- Blows air over a motor's finned housing to carry off 1.1 kW; turns with the shaft at 2,900 rpm, always the same way.
- Datum: the shaft's shoulder, z pointing away from the motor.
- Shaft: 27.98 mm, key 8 × 7 mm standing 3 mm proud, circlip at z = 24 mm.
- Cowl: inside radius 106 mm from z = 5 mm on; its end wall is at z = 50 mm, with air openings out to radius 78 mm.
- Motor's end shield: nearest point z = -3 mm within radius 28 mm, z = -7 mm further out.
- Air up to 40 °C, damp.
- No rattle on the shaft.
- 3,000 a year.

Air enters near the middle of the cowl and has to leave at its rim, toward the motor. So the fan is a dished disc with seven radial blades. The dish leans from z = 6 mm at the hub back to z = -4 mm at the rim and turns the air toward the fins.

It is 172 mm across, which leaves 20 mm to the cowl for the air to turn. The blades end at z = 34 mm, 16 mm short of the grille.

The rim runs at 26 m/s, so the stress from spinning is only about 900 × 26² = 0.6 MPa. Polypropylene is enough and doesn't corrode. Radial blades draw straight from the mould; they thin from 2.8 mm at the dish to about 1.4 mm.

The hub is 22 mm long, which leaves 2 mm up to the circlip for a spring washer. Its bore is cut after moulding to 27.9 mm, 0.08 mm tight on the shaft.

That grip lasts only while the hub is cool. Polypropylene grows about 0.00012 per kelvin more than steel, which is 0.0034 mm per kelvin on 28 mm, so the 0.08 mm is gone after 24 K, at about 44 °C if it was fitted at 20 °C. On a warm motor in air of 40 °C the shaft gets hotter than that, and held by its bore alone the fan could rattle. So a wave spring washer for a 28 mm shaft, 2 mm high when fitted and pushing with about 50 N, goes between the hub and the circlip. This presses the fan against the shoulder even when the bore is loose. With a friction of 0.2 the shoulder alone then holds it with 10 N. The fan weighs only about 0.1 kg, which pulls with 1 N, and running 0.1 mm off centre would add 0.1 × 0.0001 × 304² = 0.9 N.

CAD program (build123d, mm):

```python
"""Fan. Its hub stands on z = 0."""

import math
from build123d import *

DIE_DRAFT = 2.5
DIE_BLEND = 0.8
FAN_BORE = 28
KEY_WIDE = 8
KEY_IN_HUB = 3.3
FAN_HUB = 22  # leaves 2 mm for the spring washer under the circlip
FAN_D = 172
FAN_WIDE = 34
FAN_BLADES = 7
FAN_WALL = 2.5
FAN_DISH, FAN_FLAT_R, FAN_BLADE, FAN_CORED, FAN_TIGHT, FAN_BORE_DRAFT = (6, -4), 40, (2.8, 1.4), 27.2, 0.1, 0.6


def outline(points, plane=Plane.XY):
    """A face through corners (u, v) or (u, v, corner radius)."""
    turning = sum(a[0] * b[1] - a[1] * b[0] for a, b in zip(points, points[1:] + points[:1]))
    with BuildSketch(plane) as sketch:
        Polygon(*[p[:2] for p in (points if turning > 0 else points[::-1])], align=None)
        for p in points:
            if len(p) > 2:
                fillet(sketch.vertices().sort_by_distance((p[0], p[1], 0))[0], p[2])
    return sketch.sketch


def both_sides(points):
    """Half an outline and its mirror image about u = 0."""
    return points + [(-p[0], *p[1:]) for p in reversed(points)]


def oblong(size, radius, u=0, v=0):
    """Corners of a rounded rectangle about (u, v)."""
    return [(u + a * size[0] / 2, v + b * size[1] / 2, radius) for a, b in ((1, -1), (1, 1), (-1, 1), (-1, -1))]


def lean(depth, angle=DIE_DRAFT):
    """How far a drafted wall stands out at that depth."""
    return depth * math.tan(math.radians(angle))


def turned(points):
    """A round part about z from its corners (r, z)."""
    with BuildPart() as part:
        revolve(outline(points, Plane.XZ), Axis.Z)
    return part.part


def fan_blade():
    """One radial blade, along x, which thins toward its free edge."""
    root, tip, low = FAN_BORE / 2 + 1, FAN_D / 2 - 1.5, FAN_DISH[1]
    with BuildPart() as blade:
        extrude(outline([(root, FAN_DISH[0] + 1), (FAN_FLAT_R, FAN_DISH[0] + 1), (tip, low + 1), (tip - 1, FAN_WIDE, 5), (48, FAN_WIDE, 10),
                         (root + 9, FAN_HUB - 4, 5), (root, FAN_HUB - 4)], Plane.XZ), FAN_WALL, both=True)
        extrude(outline(both_sides([(FAN_BLADE[0] / 2, low), (FAN_BLADE[1] / 2, FAN_WIDE + 1)]), Plane.YZ), FAN_D, mode=Mode.INTERSECT)
    return blade.part


def fan_moulding():
    """Radial blades on a dished back, with stock in the bore."""
    hub, tip, (high, low) = FAN_BORE / 2 + 3, FAN_D / 2, FAN_DISH
    with BuildPart() as fan:
        revolve(outline([(0, 0), (hub - 0.2, 0), (hub, high, 1.2), (FAN_FLAT_R, high, 20), (tip, low), (tip, low + FAN_WALL),
                         (FAN_FLAT_R, high + FAN_WALL, 20), (hub, high + FAN_WALL, 1.2), (hub - 0.3, FAN_HUB), (0, FAN_HUB)], Plane.XZ), Axis.Z)
        # the hub's wall goes round the keyway
        keyway = FAN_BORE / 2 + KEY_IN_HUB, KEY_WIDE
        bulge = keyway[0] + FAN_WALL, keyway[1] + 2 * FAN_WALL
        loft([outline(oblong([size + 2 * more for size in bulge], 2, -bulge[0] / 2), Plane.XY.offset(z))
              for z, more in ((0, 0.1), (high + 1, 0.3), (FAN_HUB, 0))], ruled=True)
        fillet(fan.edges(Select.NEW), DIE_BLEND)
        with PolarLocations(0, FAN_BLADES, 180):
            add(fan_blade())
        fillet(fan.edges(Select.NEW), DIE_BLEND)
        # bore and keyway draw toward both ends
        draft = [(0, lean(FAN_HUB / 2, FAN_BORE_DRAFT)), (FAN_HUB / 2, 0), (FAN_HUB, lean(FAN_HUB / 2, FAN_BORE_DRAFT))]
        add(turned([(0, 0), *[(FAN_CORED / 2 + more, z) for z, more in draft], (0, FAN_HUB)]), mode=Mode.SUBTRACT)
        loft([outline(oblong([size + 2 * more for size in keyway], 0.7, -keyway[0] / 2), Plane.XY.offset(z)) for z, more in draft],
             ruled=True, mode=Mode.SUBTRACT)
    return fan.part


def fan_seat():
    """Corners (z, r) of the bore that grips the shaft, from its lead-in on."""
    r = (FAN_BORE - FAN_TIGHT) / 2
    return [(-0.5, r + 1.2), (0.7, r), (FAN_HUB + 1, r)]


seat = fan_seat()
with BuildPart() as fan:
    add(fan_moulding())
    revolve(outline([(seat[0][0], 0), *seat, (seat[-1][0], 0)], Plane.ZX), Axis.Z, mode=Mode.SUBTRACT)

result = fan.part
```
